- Bar stock up to 60 mm in diameter enters a lathe from behind, through the sheet steel cover over the rear end of the spindle. This part leads it across the space inside and closes off that space.
- Datum: the cover's inner face, on the spindle's axis. The cover is 2 mm thick and has an 80 mm hole there.
- At 93 mm stands the flat rear face of an oil union, 120 mm in diameter with a 70 mm opening. It does not turn, and must not be pushed on.
- Inside and beyond the union a hydraulic cylinder turns at up to 4,000 rpm. Fingers must not get past the union to it.
- The bar may knock against the part during loading, and later turns inside it.
- Surroundings: indoor air, some oil.
- Quantity: 1,200 a year.

This is a distance piece with a smooth bore, so a length of stock tube does it: 76.1 x 5 mm mild steel, sawn off, deburred, welded inside the cover and powder coated with it.

The union's opening settles the bore. Tube of 88.9 x 3.2 mm would suit the cover's 80 mm hole, but a bar on the floor of its 82.5 mm bore lies 41.25 mm below the axis. The opening reaches down only 35 mm, so the bar's end would strike the union, which must not be pushed on. The bore here is 76.1 - 10 = 66.1 mm: a bar on its floor lies 33.05 mm below the axis and passes about 2 mm inside the union's edge. The cylinder's own bore, further in, is 66 mm; the chamfer on a bar's end rides over that last 0.05 mm.

This tube would fall through an 80 mm hole, so the cover's designer is asked to make the hole 65 mm. The tube's end then hides 0.55 mm behind the hole's edge, and with its own edge deburred a bar going in does not catch on it. A turning 60 mm bar has 2.5 mm of room all round in the hole and 3 mm in the tube.

At 90 mm long the tube ends 3 mm short of the union. It never presses on it, and the slit is too narrow for a finger.

One need is beyond this part. With no bar in place the bore itself stays open to a hand. The union's opening is only 95 mm behind the cover's outer face, where ISO 13857 asks for 850 mm behind a hole of this size, so fingers can reach the turning cylinder. The cover's designer is therefore asked for a steel lid, 100 mm across, over the outside of the hole, for bars that end inside the cover, or a bar feeder in its place for longer ones. Either needs a guard lock: the spindle must not start while it is open, and it must not open until the spindle stands still. The tube leaves the cover's outside free for both. Until one of them is fitted, the need to keep fingers from the cylinder is missed and the spindle must not be run.

CAD program (OpenSCAD, mm):

```openscad
// Bar guide. Leads bar stock from the cover to the oil union, and closes off the space round it.
// x runs along the spindle's axis, into the machine; the cover's inner face is at x = -998.

$fn = 192;

sheet = 2;
end_cover_x = -1000;
bar_guide = [76.1, 5];  // diameter, wall; a 60 mm bar on its floor clears the edge of the union's 70 mm opening
bar_guide_x = [end_cover_x + sheet, -908];
eps = 0.1;

module tube(d, wall, length) {
    difference() {
        cylinder(d = d, h = length);
        translate([0, 0, -eps])
            cylinder(d = d - 2 * wall, h = length + 2 * eps);
    }
}

translate([bar_guide_x[0], 0, 0])
    rotate([0, 90, 0])
        tube(bar_guide[0], bar_guide[1], bar_guide_x[1] - bar_guide_x[0]);
```
